A robot's wiring harness rises through the hollow waist reducer, whose input shaft spins at up to 4,000 rpm. A liner has to keep the two apart. Depths are measured down from the floor of a recess in the turret's underside.

- The recess is 57 mm across and 3 mm deep; the reducer's end face closes it from below. The turret has a 30 mm hole above it.
- The spinning shaft has a 36 mm bore and starts at 4 mm. A pulley with a 35 mm bore follows, and ends at 79 mm.
- The liner turns with the turret and must never touch the shaft or pulley.
- The harness is 11 mm across and twists 170° each way. Its plugs need a free way of at least 22 mm.
- Below, the harness is tied on the axis, at 199 mm. It has 10 mm of slack up to its next tie, so it bows against the liner's lower end. At the top, where it leans aside, the liner must have no lip that can chafe it.
- Yearly need: 1,000.

The wires rub on this piece at every waist turn, so I choose acetal, which is slippery and wears well, and mould it in one shot.

A flange 56.6 mm across and 2.8 mm thick is trapped in the recess with 0.2 mm of end play, so it needs no screws. The tube is 91 mm long over all and ends 12 mm past the pulley. With a 1.5 mm wall and 1.1° of draft, its bore narrows from 28.5 mm to 25 mm at the far end. The tube's outside stays 2.3 mm clear of the shaft at the top and 3.3 mm clear of the pulley's lower end, and the flange stays 1 mm above the shaft's end.

At the flange the bore flares to 32.5 mm, wider than the turret's hole, so no lip faces the wires there. At the lower end the slack harness rubs on the bore's edge at every waist turn, and a square edge would chafe it. So that edge has a 1 mm radius, which leaves 0.5 mm of the wall's end flat. It is formed from the cavity's side, since the core draws out through the flange; the two meet where the radius begins, and no flash may stand there. The gate sits on a flat cut 1.2 mm below the flange's rim, where its stub can't foul the recess.

The part in FreeCAD (millimetres):

```python
"""Waist sleeve, drawn upside down: z = 0 is the flange's face at the recess's floor, and z runs down from there."""

import math

import FreeCAD as App
import Part
from FreeCAD import Vector

GEAR1_LENGTH = 42
GEAR1_SHAFT = 45
GEAR1_BORE = 36
GEAR1_STUB = -18
HAT = 3
SLEEVE_WALL = 1.5
SLEEVE_FLANGE = HAT - 0.2
SLEEVE_DRAFT = 1.1
SLEEVE_GATE_FLAT = 1.2  # sinks the gate's vestige below the flange's rim
SLEEVE_EDGE = 1  # radius of the bore's lower edge, on which the slack harness rubs


def spin(profile):
    """Revolves (radius, height) points about the z axis."""
    points = [Vector(r, 0, z) for r, z in profile]
    face = Part.Face(Part.makePolygon(points + points[:1]))
    return face.revolve(Vector(0, 0, 0), Vector(0, 0, 1), 360)


def rims(shape, radius, z):
    """The circular edges of a radius at a height."""
    return [
        e for e in shape.Edges
        if isinstance(e.Curve, Part.Circle)
        and abs(e.Curve.Radius - radius) < 1e-3
        and abs(e.Curve.Center.z - z) < 1e-3
    ]


# keeps the harness off the fast hollow shaft
inside = math.floor(GEAR1_BORE * 0.7) / 2
flange = GEAR1_SHAFT / 2 + 5.8
length = HAT + GEAR1_LENGTH - GEAR1_STUB + 28
root = inside + length * math.tan(math.radians(SLEEVE_DRAFT))

sleeve = spin([
    (root + 2, 0),
    (flange, 0),
    (flange - 0.1, SLEEVE_FLANGE),
    (root + SLEEVE_WALL, SLEEVE_FLANGE),
    (inside + SLEEVE_WALL, length),
    (inside, length),
    (root, 2),
])
sleeve = sleeve.makeFillet(0.5, rims(sleeve, root + SLEEVE_WALL, SLEEVE_FLANGE))
sleeve = sleeve.makeFillet(SLEEVE_EDGE, rims(sleeve, inside, length))

gate = Part.makeBox(5, 2 * flange, HAT + 2, Vector(flange - SLEEVE_GATE_FLAT, -flange, -1))
sleeve = sleeve.cut(gate)

result = sleeve
Part.show(result)
```
